Where a lathe's spindle leaves the headstock, a cap has to keep bearing oil in and chips and coolant out. The headstock's front face is the datum.

- The spindle is 165 mm in diameter here and turns at up to 1,825 rpm.
- Its flange, 298 mm across, begins 25 mm in front of the face. It has six 31 mm through holes, evenly spaced on a 235 mm circle.
- The bearing's outer ring, 210 mm across, ends level with the face. Round it is a 220 mm counterbore, 3 mm deep and true to the spindle.
- An 8 mm oil return hole opens in the face, 116 mm from the axis and 15° from the bottom, toward the operator.

The cap goes on the spindle before the spindle enters the headstock, and is fixed afterwards. The face can be tapped to suit. 120 a year.

At 1,825 rpm the spindle's surface moves at π x 0.165 x 1,825/60 = 15.8 m/s, too fast for a plain rubber lip to last. The cap therefore seals without touching. Its 165.6 mm bore leaves 0.3 mm all round, and two grooves 3 mm wide break up the film of oil or coolant. Without a drain, each groove would fill at the bottom and then spill both ways, oil outward and coolant inward. So there are two 4 mm holes at the bottom, 86 mm from the axis: one from the back into the inner groove, one from the front into the outer. Each ends 1 mm inside its groove, so the drill's point stays clear of the wall between the two.

So narrow a gap needs good centring. A 219.95 mm ring on the back fits the counterbore and reaches 2.6 mm into it. Inside, a 211 mm recess collects the bearing's oil, and a 10 mm slot leads it to the return hole. The recess has to be wider than the bearing's 210 mm ring: at 200 mm, its rim would land on the ring just as the cap meets the face. A ring standing slightly proud would then hold the cap off and let oil out.

The flange hides the cap once the spindle is in. I put six M8 screws on the same 235 mm circle, where a key reaches them through the flange's holes. Their heads are sunk. The cap is 19 mm thick and clears the flange by 6 mm.

It is a cast iron ring, sand-cast and then turned. Cut from solid bar, over 40% of the disc would be lost in the bore.

The model, in FreeCAD:

```python
"""Front cap. z = 0 is the headstock's face and Z points out of it; Y is up, and the operator stands on the -X side."""

import math

import FreeCAD as App
import Part
from FreeCAD import Vector

CLEAR = {4: 4.5, 5: 5.5, 6: 6.6, 8: 9, 10: 11, 12: 13.5, 16: 17.5, 20: 22}
RUN = 0.05
END_FLOAT = 0.4
STUD_CIRCLE = 235
Z = Vector(0, 0, 1)


def polar(radius, angle, z=0):
    return Vector(radius * math.cos(math.radians(angle)), radius * math.sin(math.radians(angle)), z)


def turned(profile):
    """A profile of (radius, z), revolved about Z."""
    points = [Vector(r, 0, z) for r, z in profile]
    face = Part.Face(Part.makePolygon(points + points[:1]))
    return face.revolve(Vector(0, 0, 0), Z, 360)


def ring(d, bore, start, end, edge):
    """A round piece along Z, with both outer ends chamfered."""
    return turned([
        (bore / 2, start),
        (d / 2 - edge, start),
        (d / 2, start + edge),
        (d / 2, end - edge),
        (d / 2 - edge, end),
        (bore / 2, end),
    ])


def slot(width, length, a, b):
    """A slot from the Z axis along X, with a round far end."""
    r = width / 2
    p1, p2 = Vector(0, -r, a), Vector(length, -r, a)
    p3, p4 = Vector(length, r, a), Vector(0, r, a)
    wire = Part.Wire([
        Part.LineSegment(p1, p2).toShape(),
        Part.Arc(p2, Vector(length + r, 0, a), p3).toShape(),
        Part.LineSegment(p3, p4).toShape(),
        Part.LineSegment(p4, p1).toShape(),
    ])
    return Part.Face(wire).extrude(Vector(0, 0, b - a))


CHUCK_ANGLE = 17
FRONT_CAP_HOLES = [15 + CHUCK_ANGLE + 60 * k for k in range(6)]  # angles on the stud circle
FRONT_REGISTER = 220
REGISTER_DEPTH = 3
FRONT_RETURN = (116, 255)  # radius, angle

cap = ring(254, 165.6, 0, 19, 1.5)
register = ring(FRONT_REGISTER - RUN, 211, END_FLOAT - REGISTER_DEPTH, 1, 0.5)
cap = cap.fuse(register).removeSplitter()

cap = cap.cut(Part.makeCylinder(211 / 2, 3))  # clears the bearing's 210 ring
radius, angle = FRONT_RETURN
cap = cap.cut(slot(10, radius, -REGISTER_DEPTH, 3).rotated(Vector(0, 0, 0), Z, angle))
for z in (6, 12):  # labyrinth
    cap = cap.cut(Part.makeCylinder(174 / 2, 3, Vector(0, 0, z)))
for start, end in ((0, 7), (14, 19)):  # drains at the bottom: inner groove to the back, outer groove to the front
    cap = cap.cut(Part.makeCylinder(4 / 2, end - start, polar(86, 270, start)))
for angle in FRONT_CAP_HOLES:
    cap = cap.cut(Part.makeCylinder(CLEAR[8] / 2, 19, polar(STUD_CIRCLE / 2, angle)))
    cap = cap.cut(Part.makeCylinder(14 / 2, 9, polar(STUD_CIRCLE / 2, angle, 10)))

result = cap.removeSplitter()
Part.show(result)
```
